A robot's lidar has to be mounted on a crowded deck, and technicians must be able to exchange it from above.

Datum: the lidar's axis on the deck's surface; +y is the travel direction.

- The lidar weighs 250 g and has a 60 x 60 foot. Its four M3 threads open downward on a 44 x 44 pattern. The foot must lie 8 mm above the deck.
- Three standoffs with M3 threads, 5 mm high, stand at (±39, 15) and (0, -39).
- Two plugs leave the lidar's -y face at x = ±15.
- A fan stands 56 mm away on one side, a battery case's flange 47 on the other, and a driver 66 toward -y.
- The scan must stay level over the robot's life.
- One a robot, 2,000 a year.

The lidar's threads open downward, so it cannot be screwed on from above. A plate solves this: it is screwed to the lidar off the robot, then the pair is screwed down to the three standoffs.

It is a flat 92 x 76 mm piece of 3 mm aluminium 5052, laser-cut and tumbled. Its thickness on the 5 mm standoffs gives the 8 mm asked. The 5 mm gap below takes the lidar screws' low heads, about 1.7 mm high.

Three supports cannot rock, so the plate is not twisted when it is tightened. All three screws lie outside the lidar's foot, their heads about 6 mm from it. The one at the back falls between the two plugs, where a driver passes. The plate reaches 46 mm to each side and 46 toward -y, clear of its neighbours. All holes are 3.4 mm plain clearance holes, so the plate needs no tapping.

The part in CadQuery (millimetres):

```python
"""Lidar plate, drawn where it stands in the robot: the origin is on the floor, on the robot's upright axis, and the brief's datum lies at (0, 180, 223)."""

import cadquery as cq

WALL = 3
RING_Z = 226
LIDAR_Y = 180
SHEET = 3
DECK_TOP = RING_Z - WALL
CLEAR = {3: 3.4, 3.5: 3.9, 4: 4.5, 5: 5.5, 6: 6.6}  # ISO 273 medium
LIDAR = (60, 60, 42)
LIDAR_PITCH = 44
LIDAR_RISE = 5
LIDAR_FEET = [(-39, 195), (39, 195), (0, 141)]

plate = (
    cq.Workplane("XY", origin=(0, LIDAR_Y - 8, DECK_TOP + LIDAR_RISE))
    .rect(LIDAR[0] + 32, LIDAR[1] + 16)
    .extrude(SHEET)
    .edges("|Z")
    .fillet(10)
    .faces(">Z")
    .workplane(origin=(0, LIDAR_Y, 0))
    .rarray(LIDAR_PITCH, LIDAR_PITCH, 2, 2)
    .hole(CLEAR[3])
    .faces(">Z")
    .workplane(origin=(0, 0, 0))
    .pushPoints(LIDAR_FEET)
    .hole(CLEAR[3])
)

result = plate
```
